- Two of these, one behind and one ahead, close a carriage into a box round a sliding mast and hold its guide pads.
- Datum: the carriage's centre line, and z fixed to the carriage.
- Spans between steel side plates 76.2 mm apart. The carriage ends at z 760.
- The mast is 66.7 mm wide with 4.8 mm corners and must not twist.
- Pads are 30 by 24 mm, with two 6 mm pegs 20 mm apart, and are centred at z 565 and 735. At the front each needs an M6 adjuster at its middle.
- Leaning riders press up to 880 N on the mast at either level.
- A small bracket is fixed to the front one by M4 screws at x ±26, z 752.
- 300 a year.

To stop twist, the pads must stand as far apart as the mast's flat face allows. I set them in pairs at x ±15.5, so that two 30 mm pads nearly fill the width, with pegs lying across.

Each level then loads the plate at two points, 22.6 mm from the side plates: 440 × 22.6 = 9,900 N mm. I take a band 50 mm high, less a 6 mm hole. At 4.76 mm thickness its modulus is 166 mm³ and the stress 60 MPa. S355 leaves room for knocks.

The plate is 220 mm high, from 25 mm below the lower pads' centres to the carriage's top. Two windows, 48 by 38 mm, lie between the pad levels with a 12 mm bar between them.

Peg holes are reamed and threads tapped while the plate is flat, since neither can be reached easily inside the welded box. Front and rear plates are identical; the rear one leaves its threads unused.

The model, in build123d:

```python
"""Mast bridge."""

from build123d import *

T_PLATE = 4.76
CAR_IN = 38.1
PEG_D = 6
PEG_PITCH = 20
MAST_PAD_Z = (565, 735)
MAST_PAD_X, BRACKET_Z = 15.5, 752  # the mast's front and rear pads lie in pairs, out to its corners, and keep it from twisting; the horn bracket is screwed on above them
BRIDGE_END = 25
BRIDGE_WINDOW = (48, 38)
BRIDGE_HOLES = 52


def outline(corners):
    """A face through corners (u, v) or (u, v, radius)."""
    with BuildSketch(mode=Mode.PRIVATE) as s:
        Polygon(*[c[:2] for c in corners], align=None)
        for u, v, *radius in corners:
            if radius:
                fillet(s.vertices().sort_by_distance((u, v, 0))[0], radius[0])
    face = s.sketch.face()
    return face if face.normal_at().Z > 0 else -face


def mirrored(half):
    """The right half of an outline or of a set of places, and then its left half."""
    return [*half, *[(-c[0], *c[1:]) for c in reversed(half) if c[0]]]


def holes(d, spots):
    with BuildSketch(mode=Mode.PRIVATE) as s:
        with Locations(*spots):
            Circle(d / 2)
    return s.sketch


BRIDGE_PADS, BRACKET_SCREWS = mirrored([(MAST_PAD_X, z) for z in MAST_PAD_Z]), mirrored([(BRIDGE_HOLES / 2, BRACKET_Z)])
BRIDGE_PEGS = [(x + k * PEG_PITCH / 2, z) for x, z in BRIDGE_PADS for k in (1, -1)]

(low, high), (wide, tall) = MAST_PAD_Z, BRIDGE_WINDOW
with BuildPart() as p:
    with BuildSketch(Plane.XZ):
        add(outline(mirrored([(CAR_IN, low - BRIDGE_END), (CAR_IN, high + BRIDGE_END)])))
        with Locations((0, (low + high) / 2)), GridLocations(0, tall + 12, 1, 2):
            RectangleRounded(wide, tall, 10, mode=Mode.SUBTRACT)
        add(holes(PEG_D, BRIDGE_PEGS), mode=Mode.SUBTRACT)
        add(holes(6, BRIDGE_PADS), mode=Mode.SUBTRACT)  # M6
        add(holes(4, BRACKET_SCREWS), mode=Mode.SUBTRACT)  # M4
    extrude(amount=T_PLATE / 2, both=True)

result = p.part
```
